Eight springs push a spindle's rear bearings backwards with 840 N, and this part holds their inner rings on the shaft, which has an M34 x 1 thread reaching 12 mm behind the bearings' rear face and is sized for 42,000 rpm. At that face the turning inner ring is 44 mm outside and the stationary outer ring starts at 53 mm; a stationary sleeve of 62 mm bore surrounds the part for the first 8 mm, and at 12 mm an inductive speed sensor, 8 mm wide, centred 25 mm from the axis and good for 5 kHz, faces it and has to count its turns. It is tightened from behind, runs in oil mist and is needed 300 times a year.

One turned piece of 42CrMo4 serves as both bearing nut and pulse wheel.

A 43 mm boss, 3 mm long, presses on the inner ring only. Behind it the nut widens to 59 mm, which covers the sensor out to its edge at 29 mm radius and still clears the sleeve by 1.5 mm. The boss keeps this flange 3 mm away from the stationary outer ring. At 11 mm overall, the rear face runs 1 mm from the sensor.

A slot 20 mm wide and 2.5 mm deep crosses the whole rear face. It takes the spanner and gives two pulses a turn, or 1,400 Hz at 42,000 rpm, well within the sensor's range. Running right across, it also leaves the nut balanced.

The rim moves at 130 m/s, so hoop stress is at most 7,850 x 130² = 133 MPa. Where the slot leaves 5.5 of the flange's 8 mm, that becomes 133 x 8/5.5 = 193 MPa, easily carried.

The part in OpenSCAD (millimetres):

```openscad
// Rear nut.

$fn = 96;
eps = 0.01;

SLIDER_D = 72;

NUT_THREAD_D = 34;
NUT_L = 11;
// Diameter, z and chamfer of each corner
NUT_OUT = [[43, 0, 0.3], [43, 3], [59, 3, 0.5], [59, NUT_L, 0.5]];
NUT_IN = [[NUT_THREAD_D, NUT_L], [NUT_THREAD_D, 0]];
NUT_SLOT = [20, 2.5];  // takes the spanner, and gives the speed sensor two pulses a turn

function corner(row) = [row[0] / 2, row[1]];
function toward(a, b, distance) = a + (b - a) / norm(b - a) * distance;

// The corners [radius, z] of a turned outline.
function chamfered(rows) = [
    for (k = [0 : len(rows) - 1])
        let (
            n = len(rows),
            p = corner(rows[k]),
            sides = [corner(rows[(k + n - 1) % n]), corner(rows[(k + 1) % n])]
        )
        each len(rows[k]) > 2 ? [for (side = sides) toward(p, side, rows[k][2])] : [p]
];

// Revolves the half section between two outlines.
module turned(outside, inside) {
    rotate_extrude()
        polygon(chamfered(concat(outside, inside)));
}

module nut() {
    difference() {
        turned(NUT_OUT, NUT_IN);
        translate([-SLIDER_D / 2, -NUT_SLOT[0] / 2, NUT_L - NUT_SLOT[1]])
            cube([SLIDER_D, NUT_SLOT[0], NUT_SLOT[1] + eps]);
    }
}

nut();
```
